Between the base joint of a robot arm and the link above it, a ring of screw heads and a turning gap lie open to dust and fingers; this part closes them and turns with the link. Measured upward from the fixed retainer's face (140 mm across), the link's collar starts at 5 mm and ends at 21 mm; it is 136 mm across, with eight countersunk screws round it at 13 mm, while the retainer's own screw heads stand 4 mm high within a 135 mm circle and must not be touched. The joint turns at up to 163°/s in dry, dusty rooms, the part must come off by hand to reach the screws, and 100 are needed a year.

It has to grip one body, clear the other and come off without tools, so an elastic ring does the whole job. EPDM resists ageing, and compression moulding needs only a simple tool for 100 a year.

The ring is 20.5 mm long and starts 0.5 mm above the retainer, so it never rubs on the fixed face. From 6 mm above that face its bore is 133.3 mm, 2% under the 136 mm collar: that stretch holds it, and it covers the countersunk screws. Below that the bore opens to 136.6 mm, which leaves 0.8 mm round the retainer's screw heads as they pass. Its moulded outside is 140 mm, the same as the retainer.

CAD program (build123d, mm):

```python
"""Large gap band. z = 0 lies 8 mm below the retainer's face; +z points up, toward the link."""

import math
from types import SimpleNamespace as Sizes
from build123d import *

STRETCH = 0.02  # share that a rubber band is made under the size it grips
TURN_GAP = 0.5  # between faces that turn against each other
BEARING_LIP = 2
BRAKE_EAR = 2
RING_T = 3
READER_T = 2.5
READ_GAP = 0.5
BOARD_T = 1.6
BOARD_ROOM = 12
GUARD_T = 3
CUP_PILOT = 3


def drive_size(**given):
    """A joint size, with the stations of its parts along the axis."""
    s = Sizes(**given)
    s.top = s.retainer + s.band
    s.spokes = s.count
    s.collar = s.retainer + math.ceil(s.retainer_m + TURN_GAP)
    s.radial_z = (s.collar + s.top) / 2
    s.cup_z = -s.roller[2] - s.disc
    s.spline_z = s.cup_z - s.cup
    s.seal_z = s.spline_z + 1
    s.shield_z = s.spline_z - s.spline_w
    s.motor_z = s.shield_z - s.shield
    s.stack_z = s.motor_z - 1 - s.winding
    s.stack_end = s.stack_z - s.stack
    s.floor = s.stack_end - s.winding - s.winding_gap
    s.abutment = s.floor - BEARING_LIP
    s.rear = s.abutment - s.ball[2]
    s.board_z = s.rear - BRAKE_EAR - s.post
    s.ring_z = s.board_z + READER_T + READ_GAP
    s.shaft_end = s.ring_z + RING_T + TURN_GAP
    s.guard_z = s.board_z - BOARD_T - BOARD_ROOM
    s.tube_end = s.guard_z - GUARD_T
    s.clamp_z = s.cup_z - s.boss[2] - s.clamp
    s.pilot_z = CUP_PILOT - s.roller[2]
    s.motor_plug_r = (s.brake + s.pole) / 2 + 1
    s.brake_plug_r = s.brake / 2 + 7
    return s


LARGE = drive_size(
    name="Large", od=140, body=82, retainer=8, band=21, count=8,
    roller=(80, 120, 16), seal=(94, 108, 6), inner_seal=(18, 30, 5), retainer_m=4, retainer_count=8, retainer_pcd=128, retainer_screw=16,
    hub=118, pocket=66, hub_floor=10, radial_m=5, radial_screw=20, face_m=6, face_pcd=102, face_screw=20, disc=4,
    gear=32, ratio=120, series="high-torque", teeth_d=81, cup=24, boss=(26, 52, 5), clamp=11, boss_m=8, boss_pcd=40, boss_screw=30,
    spline=110, spline_w=14, spline_m=5, spline_pcd=100, spline_count=12, spline_screw=30, shield=6,
    stator=85, stack=30, gap_d=63, rotor=51, rim=2, winding=5.5, winding_gap=2, ball=(30, 42, 7), shaft=(22, 28), tube=18, tube_bore=15, tail=(17, 23, 4),
    neck=96, mount_m=6, mount_pcd=112, mount_screw=20, flange=8, brake=71, brake_l=19, post=25, post_m=3, post_pcd=88,
    rings=(48, 36), board=110, inlet_r=49, outlet_r=34, core=3.2, lead=2.6, pole=7, plugs=5.5, sleeve=18,
    torque=3.3, amps=21, hold=3.2, gear_rated=178, rated=277, peak=340, speed=163,
    grams=Sizes(roller=(402, 298), gear=(445, 115, 330), motor=(380, 195, 247), brake=(345, 55)))
SMALL = drive_size(
    name="Small", od=76, retainer=5, band=14, count=6,
    roller=(40, 65, 10), seal=(48, 58, 4), inner_seal=(10, 17, 3), retainer_m=2.5, retainer_count=12, retainer_pcd=70.5, retainer_screw=10,
    hub=62, pocket=31, hub_floor=6, radial_m=3, radial_screw=12, face_m=None, disc=2.5,
    gear=17, ratio=100, series="standard", teeth_d=43, cup=21, boss=(13, 29, 3), clamp=5, boss_m=4, boss_pcd=21, boss_screw=16,
    spline=60, spline_w=6.5, spline_m=2.5, spline_pcd=55, spline_count=6, spline_screw=16, shield=4,
    stator=50, stack=14, gap_d=35, rotor=26, rim=1.5, winding=4, winding_gap=1, ball=(15, 24, 5), shaft=(11, 14), tube=10, tube_bore=7, tail=(9, 14, 3),
    brake=40, brake_l=12, post=18, post_m=2.5, post_pcd=52,
    rings=(34, 22), board=70, inlet_r=30.5, outlet_r=26, core=2.2, lead=1.3, pole=4.5, plugs=5, sleeve=15,
    torque=0.42, amps=4.4, hold=0.4, gear_rated=24, rated=29, peak=54, speed=225,
    grams=Sizes(roller=(90, 70), gear=(68, 35, 47), motor=(69, 43, 49), brake=(70, 13)))
BAND_T = 2
WRIST_COLLAR = 74.5


def outline(*corners, plane=Plane.XY):
    """A face through corners (u, v). A third value chamfers the corner or, if negative, rounds it; "arc" marks the middle of an arc."""
    points, marks = [Vector(c[0], c[1]) for c in corners], []
    for k, (corner, p) in enumerate(zip(corners, points)):
        size = corner[2] if len(corner) > 2 else 0
        if size == "arc" or not size:
            marks.append((p, size == "arc"))
            continue
        a, b = (points[k - 1] - p).normalized(), (points[(k + 1) % len(points)] - p).normalized()
        half = math.acos(a.dot(b)) / 2
        leg = size if size > 0 else -size / math.tan(half)
        middle = [(p - (a + b).normalized() * size * (1 / math.sin(half) - 1), True)] if size < 0 else []
        marks += [(p + a * leg, False), *middle, (p + b * leg, False)]
    edges = []
    for k, (p, middle) in enumerate(marks):
        q, bent = marks[(k + 1) % len(marks)]
        if not middle:
            edges.append(Edge.make_three_point_arc(p, q, marks[(k + 2) % len(marks)][0]) if bent else Edge.make_line(p, q))
    return plane * Face(Wire(edges))


def half(*corners):
    """Half the section of a round piece, from corners (diameter, z)."""
    return outline(*[(c[0] / 2, *c[1:]) for c in corners], plane=Plane.XZ)


def turned(face):
    with BuildPart() as piece:
        revolve(face, Axis.Z)
    return piece.part


def collar_od(s):
    return WRIST_COLLAR if s is SMALL else s.od - 2 * BAND_T


def rubber_band(seat, od, z0, grip, z1):
    """It lies loose over the gap, and from grip on is stretched onto its seat."""
    loose, tight = seat + 0.6, round(seat * (1 - STRETCH), 1)
    return turned(half((loose, z0), (od, z0), (od, z1), (tight, z1), (tight, grip), (loose, grip)))


s = LARGE

result = rubber_band(collar_od(s), max(s.od, collar_od(s) + 3), s.retainer + TURN_GAP, s.collar + 1, s.top)
```
